This part joins the robot's head to its body and lets a teacher turn the head by hand, 51 degrees each way. Heights are from the top face of the plastic bush in which it turns.

The bush has a 60 mm bore and reaches down to -28. Below it a wave spring, 61 x 70 mm and 3 mm high when loaded, pulls your part down against a 2 mm circlip for a 60 mm shaft. Stop screws stand on the bush, with heads from 1.6 to 9.6 mm high on a 47 mm radius; their 16 mm washers must stay clear. An 8 x 32 mm dowel at height 6, facing forward, has to strike those heads.

The head's floor lies at 34.9. It has a 50.5 mm opening in a 4 mm wall, and four M6 screws on a 100 mm circle, the first 45 degrees off the front, that reach 9.6 mm below it. Seven leads up to 4 mm thick pass through a 40 mm grommet. A child pulling an ear gives about 30 N m. 20 a year.

Everything except the screws and the dowel is round about one axis, so the post is turned from a 6061 slug, then drilled and tapped. Strength doesn't set its size: at the circlip groove, 30 N m gives about 2 MPa. The leads do, with a 40 mm bore, and the bush, in which a 59.8 mm shank runs with 0.2 mm of play.

A 76 mm collar rests on the bush and carries the head. It stays 1 mm inside the stop screws' washers. Its 18 mm wall gives the dowel a long press fit in a 7.98 mm hole, so the dowel's tip reaches a 52 mm radius and meets the screw heads.

The top flange is 116 mm across and 10 mm thick, enough for the full reach of the M6 screws. A 50 mm spigot, 4 mm high, centres the head's opening. The circlip groove starts at -30.85, just under the loaded spring.

The model, in CadQuery:

```python
"""Neck post."""

import math
import cadquery as cq

WALL = 4
TORSO_TOP = 872
HEAD_Z = 1014
HEAD_R = 262
HEAD_DOWN = ((118, 50), (200, 20), (50, 20))
STOP_PIN = 8
PIN_HOLE = STOP_PIN - 0.02  # 0.03 tight on an m6 pin
SPACER_L = 25
TOP_PLATE_Z = TORSO_TOP - WALL - SPACER_L
NECK_D = 60
NECK_BORE = 40
NECK_BOLT_R = 50
BUSH_FLANGE = 8
BUSH_DROP = 20
NECK_PIN_Z = 6


def polar(r, degrees):
    return r * math.cos(math.radians(degrees)), r * math.sin(math.radians(degrees))


def spun(profile):
    """Revolves (radius, z) points about Z."""
    return cq.Workplane("XZ").polyline(profile).close().revolve(360, (0, 0), (0, 1))


def head_arcs(arcs, way, inset=0):
    """Start, middle and end of each arc of the head's profile."""
    r, z, turned, out = HEAD_R - inset, 0, 0, []
    for radius, sweep in arcs:
        spots = [polar(radius - inset, way * (turned + sweep * k / 2)) for k in range(3)]
        out.append([(r + u - spots[0][0], z + v - spots[0][1]) for u, v in spots])
        (r, z), turned = out[-1][-1], turned + sweep
    return out


HEAD_FLOOR = head_arcs(HEAD_DOWN, -1)[-1][-1][1]
NECK_H = HEAD_Z + HEAD_FLOOR - TOP_PLATE_Z - BUSH_FLANGE
NECK_CLIP_Z = -BUSH_FLANGE - BUSH_DROP - 3
NECK_POST = [(29, NECK_CLIP_Z - 8), (NECK_D / 2 - 0.1, NECK_CLIP_Z - 7), (NECK_D / 2 - 0.1, 0), (38, 0), (38, NECK_H - 10), (58, NECK_H - 10), (58, NECK_H), (25, NECK_H), (25, NECK_H + 3), (24, NECK_H + 4)]

post = spun([(NECK_BORE / 2, NECK_POST[0][1]), *NECK_POST, (NECK_BORE / 2, NECK_POST[-1][1])])
groove = spun([(28.5, NECK_CLIP_Z + 0.15), (31, NECK_CLIP_Z + 0.15), (31, NECK_CLIP_Z - 2), (28.5, NECK_CLIP_Z - 2)])  # DIN 471 groove
bolt_holes = (
    cq.Workplane("XY", origin=(0, 0, NECK_H - 10))
    .polarArray(NECK_BOLT_R, 45, 360, 4)
    .circle(6 / 2)
    .extrude(10)
)
pin_hole = cq.Workplane("XZ", origin=(0, -38, NECK_PIN_Z)).circle(PIN_HOLE / 2).extrude(-20)

result = post.cut(groove).cut(bolt_holes).cut(pin_hole)
```
